A direct-drive propeller motor needs the shaft that ties its rotor bell to two 6001 bearings (12 mm bore, 8 mm wide). Measure upward from the lower face of the lower bearing. The bearings fill 0 to 8 and 22 to 30 mm, with a spacer between their inner rings. The bell has an 11.97 mm bore, sits on the upper inner ring and ends at 41 mm. Above it the propeller hub leaves a recess 5 mm deep, which tapers upward from 16.4 to 16.1 mm across. An M5 x 10 screw with a washer 2 mm thick closes the stack from below at 3 N m. The propeller bolts to the bell, lifts with up to 260 N and turns at up to 4,000 rpm. Assume that the lift can act 46 mm off centre. It works in rain and spray mist; make 12,000 a year.

Because the propeller is bolted to the bell, no driving torque passes here. What remains is lift, clamping force and bending. 260 N at 46 mm is 12 N m, and on a solid 12 mm section that gives 71 MPa beside the upper bearing. Free-cutting 303 stainless carries this and needs no coating that would spoil a bearing fit.

A head 16 mm across and 3 mm high bears on top of the bell, so lift pulls on a solid shoulder and not only on the press fit. The shaft starts at 0.5 mm, just inside the lower bearing. The washer therefore squeezes the inner rings and never bottoms on the shaft.

The M5 thread is 11 mm deep in a 14 mm hole, and the screw fills 7.5 mm of it. At 3 N m it pulls with about 3 kN, or 32 MPa on the drilled section. The shaft is turned, drilled and tapped in one chucking. Then the 12 mm diameter is ground for the bearings and the bell. A grinding wheel can't leave a sharp corner under the head, and its rounding would hold the head off the bell, whose bore has no chamfer. A relief groove there, 2 mm wide and 0.2 mm below the ground diameter, is therefore turned before grinding. The tool's tip radius is at most 0.2 mm, so that the groove's own corner clears the bell too. The press fit keeps 9 of its 11 mm, and even if all 12 N m reached the groove, its 11.6 mm section would see only 78 MPa.

The part in CadQuery (millimetres):

```python
"""Motor shaft. The lower face of the lower bearing, the brief's zero, lies at z = 46."""

import cadquery as cq

SHAFT_D = 12
BEARING_Z = (46, 68)
BELL_TOP = 87
SHAFT_HEAD, SHAFT_TAP = (16, 3), (5, 11, 14)
SHAFT_RELIEF = (2, 0.2)  # width and depth of the grinding relief under the head; its corner radius is at most 0.2


def turned(profile):
    """A profile of (radius, height), revolved."""
    return cq.Workplane("XZ").polyline(profile).close().revolve(360, (0, 0, 0), (0, 1, 0))


SHAFT_END = BEARING_Z[0] + 0.5

r, (head, high), (tap, thread, drilled), (wide, deep) = SHAFT_D / 2, SHAFT_HEAD, SHAFT_TAP, SHAFT_RELIEF
shaft = turned([
    (tap / 2, SHAFT_END),
    (r - 0.5, SHAFT_END),
    (r, SHAFT_END + 0.5),
    (r, BELL_TOP - wide),
    (r - deep, BELL_TOP - wide),
    (r - deep, BELL_TOP),
    (head / 2, BELL_TOP),
    (head / 2, BELL_TOP + high - 0.5),
    (head / 2 - 0.5, BELL_TOP + high),
    (0, BELL_TOP + high),
    (0, SHAFT_END + drilled + 1.26),
    (2.1, SHAFT_END + drilled),
    (2.1, SHAFT_END + thread),
    (tap / 2, SHAFT_END + thread),
])

result = shaft
```
